Rain must be kept out of the gap round two removable housing panels on each lifting magnet, 120 seals a year. A panel is a folded sheet-steel pan, 364 mm wide and 273 mm high, with returns at least 20 mm deep. It stands in an opening 372 x 281 mm, whose upper corners are rounded to 3 mm inside. The returns stop 7 mm short of each corner, so there is an open notch at all four. Two hooks and two M5 screws hold the panel, which one person fits by hand, so the seal mustn't push back hard. It stays on the panel when that is taken off, and has to recover each time.

The gap is 4 mm on every side, so a 6 mm thick frame is squeezed by a third: enough to follow an uneven fold. The material is soft closed-cell foam that needs about 15 kPa at a quarter of its thickness. With a sealing band 8 mm wide, the panel can still be pushed home by hand.

The frame is cut in one piece from 8 mm sheet, 376 x 285 mm outside, and glued round the returns. One piece has no joints to leak, and laser cutting needs no tool. Its outer corners are rounded to 3 mm, like the upper corners of the opening.

The notches between the returns would let water past a plain frame. Each inner corner therefore has an 8 mm square block. It fills the 7 mm notch and is squeezed by 1 mm against the ends of the returns.

CAD program (build123d, mm):

```python
"""Panel seal. At its free size. The blocks in its corners close the gaps between the panel's returns."""

from build123d import *

BODY_W = 380
DECK = 135  # top of the body
STEP_W = 4
HOOD_H = 284
HOOD_T = 3
HOOD_W, ROOF = BODY_W - 2 * STEP_W + 2 * HOOD_T, DECK + HOOD_H
INSIDE_W, CEILING = HOOD_W - 2 * HOOD_T, ROOF - HOOD_T
PANEL_GAP = 4
PANEL_W = INSIDE_W - 2 * PANEL_GAP
PANEL_H = CEILING - DECK - 2 * PANEL_GAP
SEAL_W, SEAL_T, SEAL_CORNER = 8, 6, 8  # soft foam, 15 kPa at a quarter; squeezed by a third in the gap

with BuildPart() as seal:
    with BuildSketch():
        RectangleRounded(PANEL_W + 2 * SEAL_T, PANEL_H + 2 * SEAL_T, 3)
        Rectangle(PANEL_W, PANEL_H - 2 * SEAL_CORNER, mode=Mode.SUBTRACT)
        Rectangle(PANEL_W - 2 * SEAL_CORNER, PANEL_H, mode=Mode.SUBTRACT)
    extrude(amount=SEAL_W)

result = seal.part
```
